One side of a robot's wrist is an oil-filled gear room that needs a lid, and that lid also carries the outer bearing of the tilt shaft. Count distances outward along the tilt axis from the wrist's centre. The housing's round face lies at 92 mm and is 184 mm across, with a 158 mm recess and ten M5 threads on a 171 mm circle. The bearing, a 55 x 17 mm tapered roller, occupies 90 to 107 mm, with a shim of about 0.5 mm behind it to set preload. Screw heads on the gear inside turn at up to 84.5 mm. The bearing pushes sideways with up to 5 kN. Weight counts, as the wrist is at the arm's far end. Foundry spray, IP67. 300 a year.

Bearing seat and lid in one piece save a joint that could leak. Aluminium A356 keeps it light, and the load allows it: the bearing's outer ring is 13 mm wide, and 5,000 N / (55 x 13 mm) = 7 MPa on its seat. It is sand cast, then faced, bored and drilled.

A 6 mm spigot, 0.12 mm smaller than the recess, centres the cover so that the bearing lines up. The inner face lies at 86 mm, 1.5 mm clear of the turning screw heads.

The bearing bore runs to 107.5 mm, for bearing and shim. Behind it a 49 mm cast recess, 4 mm deep, makes room for the rollers' cage. With the shim's 0.5 mm it gives 4.5 mm, where bearing catalogues ask for 3 mm; a 2 mm recess would give only 2.5 mm. The 1.5 mm to spare allows for the casting's tolerance. The outside rises as a dome to 118 mm, which leaves 6.5 mm over the recess. The rim is 9 mm thick under ten spot-faced M5 screw seats. Liquid sealant closes the joint.

CAD program (CadQuery, mm):

```python
"""Wrist cover."""

import cadquery as cq

STOCK, LEAD_IN, RELIEF = 3, 0.6, 4  # the relief is the room for the bearing's cage: 3 at least, with the shim
SPIGOT_PLAY = 0.12
SNUG = 0.02
CLEARANCE = {5: 5.5}
SHIM = 0.5  # nominal: it is chosen at assembly, for the bearing's preload
CHEEK_R = 92
CHEEK_FACE = 92
WRIST_COVER = [(0, CHEEK_FACE - STOCK), (CHEEK_R, CHEEK_FACE - STOCK), (91, 102, 3), (76, 104, 10), (42, 118, 20), (0, 118)]
WRIST_COVER_SEAT = CHEEK_FACE + 9


def spun(profile):
    """A body turned about z from corners (radius, z)."""
    return cq.Workplane("XZ").polyline(profile).close().revolve(360, (0, 0), (0, 1))


def screw_holes(d, z0, z1):
    return (
        cq.Workplane("XY")
        .workplane(offset=z0)
        .polarArray(85.5, 18, 360, 10)
        .circle(d / 2)
        .extrude(z1 - z0)
    )


cover = spun([corner[:2] for corner in WRIST_COVER])
for radius, _, fillet in WRIST_COVER[2:5]:
    cover = (
        cover.edges("%CIRCLE")
        .filter(lambda e: abs(e.radius() - radius) < 0.01)
        .fillet(fillet)
    )

# the milled cheek face, and the spigot that stands on it
cover = cover.cut(cq.Workplane("XY").circle(100).extrude(CHEEK_FACE))
spigot = (
    cq.Workplane("XY")
    .workplane(offset=CHEEK_FACE - 6)
    .circle((158 - SPIGOT_PLAY) / 2)
    .extrude(6)
)
cover = cover.union(spigot)

# the bearing's bore, with a cast relief above its floor
mouth, floor = CHEEK_FACE - 6, 107 + SHIM
bore_r = (55 - SNUG) / 2
cover = cover.cut(
    spun(
        [
            (0, mouth),
            (bore_r + LEAD_IN, mouth),
            (bore_r, mouth + LEAD_IN),
            (bore_r, floor),
            (bore_r - STOCK, floor),
            (bore_r - STOCK, floor + RELIEF),
            (0, floor + RELIEF),
        ]
    )
)

# counterbored screw holes
cover = cover.cut(screw_holes(12, WRIST_COVER_SEAT, 106))
cover = cover.cut(screw_holes(CLEARANCE[5], CHEEK_FACE - 1, WRIST_COVER_SEAT))

result = cover
```
